A welded cover frame is lowered over a welded machine base, and the two are tied together at four places. At each place an M8 screw passes through the frame's rail and into a thread in the base's post. Between rail and post is a gap, 10.5 mm by drawing.

Both weldments vary by a millimetre or two, so the gap is measured at each place. Whatever fills it must let the screw be fully tightened, to about 16 kN, without pulling the frame out of shape. The rail's wall is only 4 mm thick, with a 9.8 mm hole, and its face is 31.75 mm high with 6 mm rounded corners. The piece is slipped in from below once the frame stands. Indoor use. We need 1,600 a year.

If the gap stayed open, tightening the M8 would bend the 4 mm rail wall and draw the frame inward. A plain ring carries the clamping force straight across.

It is turned from S235 bar, drilled and parted off. It is drawn at its nominal length of 10.53 mm, but two weldments that are each 2 mm out can open the gap to 14.5 mm, and facing only shortens a ring. So the rings are parted off at 15 mm, and the plain end is faced to the gap that is measured at each place. That is a minute on a lathe, and cheaper than holding two large weldments to tenths. Packing with loose shims would also fill the gap, but they would have to be held in place while the screw goes in.

The bore is 9 mm, clear of the screw. The outside is 22 mm, which is a little more than the rail's flat of 19.75 mm. The ring's section is 317 mm², so 16 kN gives about 50 MPa, well within S235. One outer edge has a 0.5 mm chamfer. Zinc plating is enough indoors.

The part in build123d (millimetres):

```python
"""Cage spacer."""

from build123d import *

SKIN = 1.52
HALF_W = 825
POST = (152.4, 304.8, 12.7)
POST_X = 705
BASE_X = POST_X - POST[0] / 2
TUBE = 31.75
CAGE_OUT = HALF_W - SKIN
CAGE_IN = CAGE_OUT - TUBE


def outline(plane, corners):
    """A polygon on a plane; a third number rounds that corner."""
    with BuildSketch(plane) as sketch:
        Polygon(*(c[:2] for c in corners), align=None)
        for c in corners:
            if len(c) > 2:
                fillet(sketch.vertices().sort_by_distance((c[0], c[1], 0))[0], c[2])
    return sketch.sketch


def turn(profile):
    """Revolves (radius, z) corners about z."""
    revolve(outline(Plane.XZ, profile), Axis.Z)


with BuildPart() as part:
    turn([(4.5, 0), (10.5, 0), (11, 0.5), (11, CAGE_IN - BASE_X - POST[0]), (4.5, CAGE_IN - BASE_X - POST[0])])

result = part.part
```
